This is the floor and side walls of a snow rover's battery bay. Datum: middle of the floor's underside; the hatch is toward +x.

- It rests on two 30 mm rails at x = ±175, with M5 threads at y = ±300.
- Room between frame tubes: 720 mm in x, 670 mm in y. The rim sinks about 6 mm into foam that starts at z = 420.
- End walls 2 mm thick close it from y = ±331 outward.
- Two 28 kg packs slide out toward +x, filling y = ±286 and z = 32 to 318.
- Pack supports: M6 screws from above at x = -322, 0, 232 and 276, y = ±46 and ±246.
- Hatch: 16 M5 screws round a 616 × 366 mm rectangle centred at z = 201, six along y, four along z.
- M16 drain at x = 300, y = 0.
- Name plate on the -x wall: M5 at y = ±138, z = 227 and 373.
- -40 °C; three a year.

Floor and both sides come from one blank of 2 mm 5052-H32, laser cut and folded twice. This leaves no seam between the floor and the two sides. The alloy takes a 2 mm inside radius and welds well to the end walls. At 716 mm wide the tub has 2 mm to spare on each side of the frame. It is 662 mm long, and its 426 mm height puts the rim 6 mm into the foam.

The hatch opening is 592 × 342 mm with 12 mm corner radii. It gives the packs 10 mm at each side, and its lower edge, at z = 30, lies 2 mm under them. The 30 mm of wall left below keeps the side stiff and holds the lower row of screws.

Two millimetres of sheet hold only two or three turns of thread. So the holes for hatch, name plate and pack supports are sized for clinch nuts, 6.4 mm for M5 and 8.7 mm for M6. The rail screws pass through plain 5.5 mm holes.

The part in OpenSCAD (millimetres):

```openscad
// Battery tub.

$fn = 96;
eps = 0.01;

TUBE = 30;
KEEL_Z = 300;
SPINE_X = 190;
RAIL_X = SPINE_X - TUBE / 2;
BOX_T = 2;
BOX_X = 358;
BOX_Y = 333;
BOX_Z = KEEL_Z + TUBE;
BOX_H = 426;  // its rim sinks 6 into the foam under the deck
BOX_SCREW_Y = 300;
PACK_Y = 146;
PACK_SCREW_X = 276;
RUNNER_Y = 100;
RUNNER_SCREWS_X = [-322, 0, 232];
DRAIN_AT = [300, 0];
// the opening in the +x wall through which the packs are changed
HATCH_W = 592;
HATCH_H = 342;
HATCH_Z = 531;
HATCH_LAP = 24;
HATCH_R = 12;
NAME_PLATE_W = 300;
NAME_PLATE_H = 170;
NAME_PLATE_Z = 630;
SIGNAL_THREAD = 16;
CLEAR_5 = 5.5;
BOTH = [-1, 1];

function corners(x, y) = [for (i = BOTH, j = BOTH) [i * x, j * y]];

CLINCH_HOLE_5 = 6.4;
CLINCH_HOLE_6 = 8.7;
BOX_SCREWS = corners(RAIL_X, BOX_SCREW_Y);
RUNNERS_Y = [for (s = BOTH, k = BOTH) s * PACK_Y + k * RUNNER_Y];
RUNNER_SCREWS = [for (y = RUNNERS_Y, x = RUNNER_SCREWS_X) [x, y]];
PACK_SCREWS = [for (y = RUNNERS_Y) [PACK_SCREW_X, y]];
NAME_PLATE_SCREWS = corners(NAME_PLATE_W / 2 - 12, NAME_PLATE_H / 2 - 12);
HATCH_SCREWS = [
    for (i = [-5 : 2 : 5], j = [-3 : 2 : 3])
        if (abs(i) == 5 || abs(j) == 3)
            [i * (HATCH_W + HATCH_LAP) / 10, j * (HATCH_H + HATCH_LAP) / 6]
];
ROOM_X = BOX_X - BOX_T;
ROOM_Y = BOX_Y - BOX_T;

// A block section with its two lower corners rounded, standing on y = 0.
module trough(width, height, r) {
    hull() {
        for (i = BOTH)
            translate([i * (width / 2 - r), r])
                circle(r);
        translate([-width / 2, height - 1])
            square([width, 1]);
    }
}

// The section of a channel folded with an inside radius of t: its back on y = 0, its legs rising to height.
module folded(width, height, t) {
    difference() {
        trough(width, height, 2 * t);
        translate([0, t])
            trough(width - 2 * t, height, t);
    }
}

// A plain hole through the floor.
module floor_hole(at, d) {
    translate([at[0], at[1], -eps])
        cylinder(d = d, h = BOX_T + 2 * eps);
}

// Cuts a section, drawn in y and z, through an end wall whose low-x face is at x.
module wall_cut(x, z) {
    translate([x - eps, 0, z])
        rotate([90, 0, 90])
            linear_extrude(BOX_T + 2 * eps)
                children();
}

difference() {
    rotate([90, 0, 0])
        linear_extrude(2 * ROOM_Y, center = true)
            folded(2 * BOX_X, BOX_H, BOX_T);

    for (p = BOX_SCREWS)
        floor_hole(p, CLEAR_5);
    for (p = concat(RUNNER_SCREWS, PACK_SCREWS))
        floor_hole(p, CLINCH_HOLE_6);
    floor_hole(DRAIN_AT, SIGNAL_THREAD + 0.5);

    wall_cut(-BOX_X, NAME_PLATE_Z - BOX_Z)
        for (p = NAME_PLATE_SCREWS)
            translate(p)
                circle(d = CLINCH_HOLE_5);

    wall_cut(ROOM_X, HATCH_Z - BOX_Z) {
        offset(r = HATCH_R)
            square([HATCH_W - 2 * HATCH_R, HATCH_H - 2 * HATCH_R], center = true);
        for (p = HATCH_SCREWS)
            translate(p)
                circle(d = CLINCH_HOLE_5);
    }
}
```
